The rear wall of a gas-heated washer's cabinet. Datum: x from the cabinet's middle, z from the ground, depth forward from the wall's rear face.

- Base: a ledge at z = 152 takes M6 bolts at x = -488, 0 and 488, depth 69.
- Roof: its rim rests on this wall at z = 1,444, with M6 bolts at the same x, depth 17. Its side skirts hang outside this wall down to z = 1,425, with their inner faces at x = ±509.5.
- Side panels' flanges stand at x = ±513.
- Service: a burner 440 wide (z 301 to 379) and a curved door 512 wide and 135 high come out rearwards, both centred on x = -54. Gas valve and coil fittings, up to z = 460, must be reached too.
- The way out is closed by a flat cover 690 x 544, centred on x = 0, z = 485, with M5 screws 12 mm from its edges at the four corners.
- An ignition control of 0.4 kg hangs inside on M5 screws at x = 250 and 350, z = 1,050.
- Wiring: the side at x = 509 takes an M5 earth stud at z = 1,000, depth 25, and two wire clips on 4.8 mm tapping screws at z = 450 and 900, depth 40.
- Air inlet: at least 0.015 m², shedding splashes.
- 300 a year.

This is a large, light wall with many openings, so it is 1.5 mm DC01, punched and louvred on a turret press, folded and powder coated.

Four flanges, 80 mm deep, stiffen it. The depth comes from the base bolts, which sit 69 mm in from the face. At 1,018 mm wide it clears the side panels' flanges by 4 mm a side, and the roof's skirts by 0.5 mm a side.

The window is 642 x 496 mm, so the cover laps it by 24 mm all round. The door sets the width: centred at -54, it reaches x = -310, and the window's edge is at -321. The cover's screws go into press-in nuts, in 6.4 mm holes.

Forty louvres in eight columns stand between the window and the ignition control. Each has a mouth of about 66 x 6.5 mm, together 0.017 m². The mouths face down; how well they shed splashes is to be tested. Smaller holes take the control's screws, an earth stud and two wire clips.

CAD program (CadQuery, mm):

```python
"""Rear panel, drawn as seen from behind.

x runs to the right, opposite to the brief's x; y is the brief's z, height from the ground.
The rear face is at z = 0, and the brief's depth runs toward -z.
"""

import cadquery as cq

LENGTH = 1715
HEIGHT = 1470
SHEET = 1.5
LONG_BEND = 6  # inside radius on panels and base, all from one long punch
END_W = 1018
TOP_RIM = 26
END_DEPTHS, END_BOLTS_X, TOP_BOLT_IN = (45, 80), (-488, 0, 488), 17  # front, rear
LOUVRE_L, LOUVRE_W, LOUVRE_H = 76, 20, 8  # flat-sided, as the turret's tool forms them
COLUMN, ROW, FIRST_ROW_Z = 103.5, 29.25, 953
REAR_ROWS = ((2, 5),)
COVER_LAP = 24
HATCH_SIZE, HATCH_Z = (690, 544), 485  # the burner and its door pass through the window
BASE_L = 1655
BASE_H = 152
BASE_Y = 12
END_BOLT_IN = 21
CLINCH = {5: (6.4, 8.7, 2), 6: (8.7, 11, 4)}  # hole, body, height


def folded(w, depth, t, length, r):
    """Sheet folded into a channel along y, its face at z = 0 and its flanges toward -z."""
    outer = (
        cq.Workplane("XY", origin=(0, 0, -depth))
        .box(w, length, depth, centered=(True, True, False))
        .edges("|Y and >Z")
        .fillet(r + t)
    )
    inner = (
        cq.Workplane("XY", origin=(0, 0, -depth))
        .box(w - 2 * t, length, depth - t, centered=(True, True, False))
        .edges("|Y and >Z")
        .fillet(r)
    )
    return outer.cut(inner)


def pan(w, h, depth, t, r):
    """A face at z = 0 with flanges toward -z."""
    corners = 2 * (r + t)
    sides = folded(w, depth, t, h - corners, r)
    ends = folded(h, depth, t, w - corners, r).rotate((0, 0, 0), (0, 0, 1), 90)
    return sides.union(ends)


def drills(plane, origin, d, points):
    """Cutters for holes of one diameter through a wall."""
    return cq.Workplane(plane, origin=origin).pushPoints(points).circle(d / 2).extrude(10, both=True)


top = HEIGHT - TOP_RIM
panel = pan(END_W, top - BASE_H, END_DEPTHS[1], SHEET, LONG_BEND).translate((0, (BASE_H + top) / 2, 0))

# An end of the cabinet, with a window under its cover.
panel = panel.cut(
    cq.Workplane("XY", origin=(0, HATCH_Z, 0)).box(HATCH_SIZE[0] - 2 * COVER_LAP, HATCH_SIZE[1] - 2 * COVER_LAP, 10)
)

# hatch and ignition screws through the face
hatch_screws = [
    (i * (HATCH_SIZE[0] - COVER_LAP) / 2, HATCH_Z + j * (HATCH_SIZE[1] - COVER_LAP) / 2)
    for j in (-1, 1)
    for i in (-1, 1)
]
panel = panel.cut(drills("XY", (0, 0, 0), CLINCH[5][0], hatch_screws))
panel = panel.cut(drills("XY", (0, 0, 0), 5.5, [(-350, 1050), (-250, 1050)]))

# bolts through the low and high flanges
end_bolt_z = BASE_Y + BASE_L - END_BOLT_IN - LENGTH
panel = panel.cut(drills("XZ", (0, BASE_H, 0), 7, [(x, end_bolt_z) for x in END_BOLTS_X]))
panel = panel.cut(drills("XZ", (0, top, 0), 7, [(x, -TOP_BOLT_IN) for x in END_BOLTS_X]))

# wire clips and earth on one side flange
panel = panel.cut(drills("YZ", (-END_W / 2, 0, 0), 3.8, [(450, -40), (900, -40)]))
panel = panel.cut(drills("YZ", (-END_W / 2, 0, 0), 5, [(1000, -25)]))

hood = (
    cq.Workplane("YZ")
    .polyline([(-LOUVRE_W / 2, 0), (LOUVRE_W / 2, 0), (-LOUVRE_W / 2, LOUVRE_H)])
    .close()
    .extrude(LOUVRE_L / 2, both=True)
    .intersect(
        cq.Workplane("XZ")
        .polyline(
            [
                (-LOUVRE_L / 2, 0),
                (LOUVRE_L / 2, 0),
                (LOUVRE_L / 2 - LOUVRE_H, LOUVRE_H),
                (-LOUVRE_L / 2 + LOUVRE_H, LOUVRE_H),
            ]
        )
        .close()
        .extrude(LOUVRE_W, both=True)
    )
)
spots = [
    ((c - 3.5) * COLUMN, FIRST_ROW_Z - ROW * (first + i))
    for first, count in REAR_ROWS
    for c in range(8)
    for i in range(count)
]
louvres = cq.Workplane("XY").pushPoints(spots).eachpoint(lambda loc: hood.val().moved(loc))

result = panel.union(louvres).cut(louvres.translate((0, 0, -SHEET)))
```
